A mobile sanding robot carries its electrics in an upright cabinet. Design the body that forms its front and both sides; 120 are needed a year.

Datum: lower left front corner; x right, y back, z up.

- Room: x 0 to 376, y 0 to 218, including a 2 mm back panel.
- A roof lies on it at z = 1,243. A floor plate fits inside at the bottom.
- The back panel, about 30 kg with its electrics on a plate 280 mm wide, must come off. Its M4 screws sit at x 14 and 361, z 100, 460, 820 and 1,180.
- Front door: 328 × 1,162 mm, centred at x 190, z 610, hinged on the right with M4 screws at x 365. A frame, 340 × 1,174 mm outside, is welded behind its opening and carries its seal.
- Above the door: a light bar (200 × 16 mm cut-out).
- Right side: two fans (96 mm square), a recessed switch and socket (78 × 70 mm), a selector (22.5 mm), a 70 mm cable opening at y 170, z 235, and six M3 threads for a pendant's hooks (y 68 and 147 at z 1,055 and 1,072; y 43 at z 976 and 1,048).
- Left side: a 7 mm hole at y 62, z 20 for a scanner's lead.
- Fine dust, vibration from driving.

One sheet makes all three walls, so there is no seam at the corners for dust to enter. It is 2 mm DC01, laser-cut with every opening and then folded four times, with 2 mm inside radii. That needs no tooling of its own.

Two of the folds turn 24 mm lips inward at the back. They stiffen the free edges and carry eight clinch nuts for the back panel. Between them 327 mm stay open, so the 280 mm plate of electrics passes.

The door's opening is 332 × 1,166 mm, 2 mm clear all round. It leaves a 19 mm strip on the hinge side. The hinge screws also go into clinch nuts, because 2 mm of sheet holds too little M4 thread. Above the door, a 200 × 16 mm slot takes a light bar. The body is 375 mm wide and ends at y = 213, which leaves the back panel 3 mm from the limit.

CAD program (FreeCAD, mm):

```python
"""Cabinet shell. The walls' helpers are named from the robot, which drives toward +x: near is the cabinet's front, far its back, front its right side and rear its left."""

import math
import FreeCAD as App
import Part
from FreeCAD import Vector

SHEET = 2  # all covers; their threads are clinch nuts
GAP = 1  # half the gap round a door
CLEAR = {3: 3.4, 4: 4.5, 5: 5.5, 6: 6.6, 8: 9, 10: 11}
CLINCH_HOLE = {3: 4.2, 4: 5.4, 6: 8.7}
PANEL_HOLE = 22.5


def span(length, middle=0):
    return (middle - length / 2, middle + length / 2)


def grid(xs, ys):
    return [(x, y) for x in xs for y in ys]


def circle_of(d, count, start=0):
    turns = [math.radians(start + 360 * k / count) for k in range(count)]
    return [(d / 2 * math.cos(a), d / 2 * math.sin(a)) for a in turns]


BOX_WAY = 70
SCANNER_LEAD = (-46, 18, 20)
REAR_SCANNER = (-428, -276)  # on the robot's deck, to the left of the cabinet
LONG_HINGE = 70
LEAF_HOLE = 10
SWITCH_POCKET = (78, 70, 25)
VENT_CUT = (96, 96)
POCKET_SCREWS = circle_of(94, 4)
LIGHT_CUT = (200, 16)
CABINET_AT, CAB_L, CAB_W, CAB_H = (-395, -356), 375, 215, 1245
CAB_LIP, CAB_BACK_SCREWS = 24, grid((14, CAB_L - 14), range(100, CAB_H, 360))
DOOR_AT, DOOR_W, DOOR_H = (190, 610), 328, 1162
DOOR_HINGES = grid((DOOR_W / 2 + GAP,), (-522, 4, 530))
DOOR_OPENING = (DOOR_W + 4 * GAP, DOOR_H + 4 * GAP)
CAB_LIGHT, CAB_VENTS, CAB_ISOLATOR, CAB_SELECTOR, CAB_SOCKET = (198, 1218), grid((88,), (627, 1148)), (69, 920), (69, 852), (82, 425)
CAB_SPARE_SCREWS = grid((68, 147), (1055, 1072)) + grid((43,), (976, 1048))  # they close the threads for a pendant's hooks
CAB_TO_BOX = (170, 235)
LEAD_WAY = 7
CENTRE = ((0, 0),)
X, Y, Z = Vector(1, 0, 0), Vector(0, 1, 0), Vector(0, 0, 1)


def at(origin, z, x):
    return App.Placement(Vector(*origin), App.Rotation(x, z.cross(x), z, "ZXY"))


def near(y):
    """The four upright walls, each seen from outside: x to the right, y up, z toward the viewer."""
    return at((0, y, 0), Y * -1, X)


def far(y):
    return at((0, y, 0), Y, X * -1)


def front(x):
    return at((x, 0, 0), X, Y)


def rear(x):
    return at((x, 0, 0), X * -1, Y * -1)


def mirrored(points):
    """A hole pattern as the opposite wall sees it."""
    return [(-x, y) for x, y in points]


def around(centres, points):
    return [(a + x, b + y) for a, b in centres for x, y in points]


def block(xs, ys, zs, radius=0):
    """A box between limits, its edges along z rounded."""
    box = Part.makeBox(xs[1] - xs[0], ys[1] - ys[0], zs[1] - zs[0], Vector(xs[0], ys[0], zs[0]))
    if radius:
        upright = [e for e in box.Edges if abs(e.Vertexes[0].Z - e.Vertexes[1].Z) > 1e-6]
        box = box.makeFillet(radius, upright)
    return box


def pierce(d, on, points=CENTRE):
    """Cutters for holes through the sheet."""
    return [
        Part.makeCylinder(d / 2, SHEET, Vector(x, y, -SHEET)).transformed(on.toMatrix())
        for x, y in points
    ]


def window(size, on, points=CENTRE, radius=2):
    return [
        block(span(size[0], x), span(size[1], y), (-SHEET, 0), radius).transformed(on.toMatrix())
        for x, y in points
    ]


def leaf_holes(length, side):
    return grid((side * LEAF_HOLE,), span(length - 20))


def scanner_way():
    """In the cabinet's left side, in line with the lead of the scanner beside it."""
    _, y, z = SCANNER_LEAD
    return rear(0) * App.Placement(Vector(CABINET_AT[1] - REAR_SCANNER[1] + y, z, 0), App.Rotation())


def make_cabinet_shell():
    side, face, back = near(0), front(CAB_L), CAB_W - SHEET
    height = (0, CAB_H - SHEET)

    # folded sheet, open at the back between two lips
    shell = block((0, CAB_L), (0, back), height, 2 * SHEET)
    shell = shell.cut(block((SHEET, CAB_L - SHEET), (SHEET, back - SHEET), height, SHEET))
    shell = shell.cut(block((CAB_LIP, CAB_L - CAB_LIP), (back / 2, back), height))

    cutters = pierce(CLINCH_HOLE[4], far(back), mirrored(CAB_BACK_SCREWS))
    cutters += window(DOOR_OPENING, side, [DOOR_AT])
    cutters += window(LIGHT_CUT, side, [CAB_LIGHT])
    cutters += pierce(CLINCH_HOLE[4], side, around(around([DOOR_AT], DOOR_HINGES), leaf_holes(LONG_HINGE, 1)))
    cutters += window(VENT_CUT, face, CAB_VENTS)
    cutters += window(SWITCH_POCKET, face, [CAB_ISOLATOR, CAB_SOCKET])
    cutters += pierce(PANEL_HOLE, face, [CAB_SELECTOR])
    cutters += pierce(CLEAR[3], face, around([CAB_SOCKET], POCKET_SCREWS))
    cutters += pierce(CLINCH_HOLE[3], face, CAB_SPARE_SCREWS)
    cutters += pierce(BOX_WAY, face, [CAB_TO_BOX])
    cutters += pierce(LEAD_WAY, scanner_way())
    return shell.cut(cutters).removeSplitter()


result = make_cabinet_shell()
Part.show(result)
```
